The battery hangs under the mower's chassis floor and needs a closed, hose-proof cover that a dealer can remove. 40,000 a year.

Datum: floor underside; x rearward from the wheel axle, y sideways from the middle.
- Pack: 68 × 98 × 39 mm (x, y, height), 680 g, centred at x 27. Its top stays 2 mm below the floor, against a foam pad.
- Battery plug at x 28, y 62, reaching 11 mm down. Service board at x −7 to 19, y −51 to −75, 9 mm down.
- Blind holes for 3.9 mm thread-forming screws at x −24, y ±38 and ±72; x 30, y ±89; x 72, y ±71.
- Seal: a 3 mm foam ring, 5.5 mm wide, to be squeezed by a third.
- Keep clear: deck bracket, to x −20 within y ±29; post feet, beyond y ±81 from x 40 back, ends rounded 7.5 mm.

The floor is 78 mm above ground; leave 30 mm. The cover may ground on a stone under the mower's 74 N.

This is a tray that carries the pack and seals against the floor. It sits in the shade and takes knocks, so ABS, injection moulded, with 2.5 mm walls leaning 2° to leave the tool.

Inside, the tray is 160 mm wide at the front, which gives the plug and the service board a place beside the pack. Towards the rear it narrows to 118 mm, clear of the post feet. Its floor puts the pack's top 2 mm under the chassis. The outside ends 43.5 mm down, which leaves 34.5 mm over the ground.

A 3 mm flange, 8 mm wide, carries the foam. Collars 2 mm high stand round the eight screws and meet the chassis, so beside the screws the 3 mm foam ends at 2 mm, however hard they are driven. Four screws lie along the front edge, because a long span there would lift off its seal.

Low ribs, 10 mm high, place the pack with 0.3 to 0.4 mm of play. Three outer ribs brace the rear wall under the flange.

CAD program (build123d, mm):

```python
"""Battery cover, the way up that it is fitted. z = 0 is the ground; the underside of the chassis floor lies at FLOOR_Z."""

import math
from build123d import *

ADD, CUT = Mode.ADD, Mode.SUBTRACT
WALL = 3
DRAFT = 0.75
ROOT = WALL / 4
EAR_BLEND = 3  # radius with which a screw's ear runs into its flange
SIDES = (-1, 1)
BOSS = 8.4
CLEAR = 4.5
FLOOR_Z = 78
BATTERY = (68, 98, 39)
BATTERY_X = 27
TRAY, TRAY_Z, TRAY_WALL, TRAY_FLANGE, TRAY_GAP = [(70, 59, 14), (23, 80, 25), (-10, 80, 12)], 34.5, 2.5, 8, 2
TRAY_SCREWS = [(-24, 72), (30, 89), (72, 71), (-24, 38)]


def lean(length, draft=DRAFT):
    """What a drafted wall gains over that length."""
    return abs(length) * math.tan(math.radians(draft))


def pairs(*places):
    """The places, and their mirror images on the left side."""
    return [(x, side * y) for x, y in places for side in SIDES]


def mirrored(half):
    """Corners of an outline that is symmetric about x, from those on its right side, given from the tail to the nose."""
    return [*half, *((x, -y, r) for x, y, r in reversed(half))]


def oblong(x0, x1, y0, y1, radius=0):
    return [(x1, y0, radius), (x1, y1, radius), (x0, y1, radius), (x0, y0, radius)]


def centred(length, width, radius=0, at=(0, 0)):
    return oblong(at[0] - length / 2, at[0] + length / 2, at[1] - width / 2, at[1] + width / 2, radius)


def outline(corners, z=0, inset=0):
    """A sketch at height z through corners (x, y, radius), moved inward by inset."""
    points = [Vector(x, y, z) for x, y, _r in corners]
    hand = math.copysign(1, sum(points[k - 1].cross(p).Z for k, p in enumerate(points)))
    bends = []
    for k, (p, (_x, _y, radius)) in enumerate(zip(points, corners)):
        a, b = (p - points[k - 1]).normalized(), (points[(k + 1) % len(points)] - p).normalized()
        p += Vector(-a.Y - b.Y, a.X + b.X) * (hand * inset / (1 + a.dot(b)))
        turn = math.atan2(a.cross(b).Z, a.dot(b))
        radius = radius and max(radius - inset * hand * math.copysign(1, turn), 0.3)
        reach = radius * math.tan(abs(turn) / 2)
        bends.append((p - a * reach, p + (b - a) * (reach * math.tan(abs(turn) / 4) / max((b - a).length, 1e-9)), p + b * reach))
    edges = []
    for k, (start, middle, end) in enumerate(bends):
        if (end - start).length > 1e-6:
            edges.append(Edge.make_three_point_arc(start, middle, end))
        if (bends[(k + 1) % len(bends)][0] - end).length > 1e-6:
            edges.append(Edge.make_line(end, bends[(k + 1) % len(bends)][0]))
    return Face(Wire(edges))


def drafted(corners, z0, z1, inset=0, draft=DRAFT, on=Plane.XY):
    """The outline raised from z0 to z1, narrowing by the draft."""
    return Solid.make_loft([on * outline(corners, z, d).outer_wire() for z, d in ((z0, inset), (z1, inset + lean(z1 - z0, draft)))], ruled=True)


def pin(d, z0, z1, at=(0, 0), draft=DRAFT, on=Plane.XY):
    """A round of diameter d at z0 that narrows toward z1."""
    base = Plane(on.from_local_coords((*at, z0)), x_dir=on.x_dir, z_dir=on.z_dir * math.copysign(1, z1 - z0))
    return Solid.make_cone(d / 2, d / 2 - lean(z1 - z0, draft), abs(z1 - z0), base) if draft else Solid.make_cylinder(d / 2, abs(z1 - z0), base)


def pad(corners, z0, z1, inset=0, draft=DRAFT, on=Plane.XY, mode=ADD):
    loft([on * outline(corners, z, d) for z, d in ((z0, inset), (z1, inset + lean(z1 - z0, draft)))], ruled=True, mode=mode)


def bosses(d, z0, z1, places=((0, 0),), draft=DRAFT, on=Plane.XY, mode=ADD):
    add([pin(d, z0, z1, at, draft, on) for at in places], mode=mode)


def holes(d, z0, z1, places=((0, 0),), draft=0, on=Plane.XY):
    bosses(d, z0, z1, places, draft, on, CUT)


def inside_corners(shape, level=None, among=None, sine=0.6):
    """The edges at which two faces meet in a sharp inside corner: all, those that lie flat at a level, or those among some."""
    sides, among = {}, set(among or shape.edges())
    for face in shape.faces():
        for edge in face.edges():
            if edge in among and (level is None or all(abs((edge @ t).Z - level) < 0.01 for t in (0, 0.5, 1))):
                sides.setdefault(edge, []).append((face.normal_at(edge @ 0.5), edge % 0.5))
    return [edge for edge, ((a, way), *others) in sides.items() if others and a.cross(others[0][0]).dot(way) < -sine]


def round_roots(builder, radius=ROOT):
    """Rounds the inside corners that the last feature has made."""
    fillet(inside_corners(builder.part, among=builder.edges(Select.LAST)), radius)


def blend_ears(builder):
    """Rounds the notches between a flange and the ears that the last feature has put on its edge."""
    fillet(inside_corners(builder.part, among=builder.edges(Select.LAST), sine=0.1), EAR_BLEND)


def capped(solid, z, radius):
    """The solid with its edges at that height rounded."""
    return solid.fillet(radius, solid.edges().filter_by_position(Axis.Z, z - 0.01, z + 0.01))


tray, top, ears = mirrored(TRAY), FLOOR_Z - TRAY_GAP, pairs(*TRAY_SCREWS)
floor, (length, width, _height) = TRAY_Z + TRAY_WALL, BATTERY
with BuildPart() as cover:
    pad(tray, top, TRAY_Z, -TRAY_WALL, 2)
    pad(tray, top, top - WALL, -TRAY_FLANGE)
    fillet(inside_corners(cover.part), TRAY_WALL / 2)
    bosses(14, top, top - WALL, ears)
    blend_ears(cover)
    bosses(BOSS, top, FLOOR_Z, ears, 5)
    for y in (-48, 0, 48):
        pad(oblong(TRAY[0][0] - 1.5, TRAY[0][0] + 6, y - 1.2, y + 1.2, 0.5), top - 1, TRAY_Z + 1, 0, 0.6)
        round_roots(cover, TRAY_WALL / 4)
    add(capped(drafted(tray, top, floor, 0, 2), floor, TRAY_WALL / 2), mode=CUT)
    # Ribs that place the pack
    for x, y in pairs((BATTERY_X - 18, width / 2 + 4.4), (BATTERY_X + 10, width / 2 + 4.4)):
        pad(centred(1.8, 8, 0.4, (x, y)), floor, floor + 10)
    for y in (-24, 24):
        pad(centred(6, 1.8, 0.4, (BATTERY_X + length / 2 + 3.3, y)), floor, floor + 10)
        pad(centred(2.6, 1.8, 0.4, (BATTERY_X - length / 2 - 1.6, y)), floor, floor + 10)
    holes(CLEAR, top - WALL, FLOOR_Z, ears)

result = cover.part
```
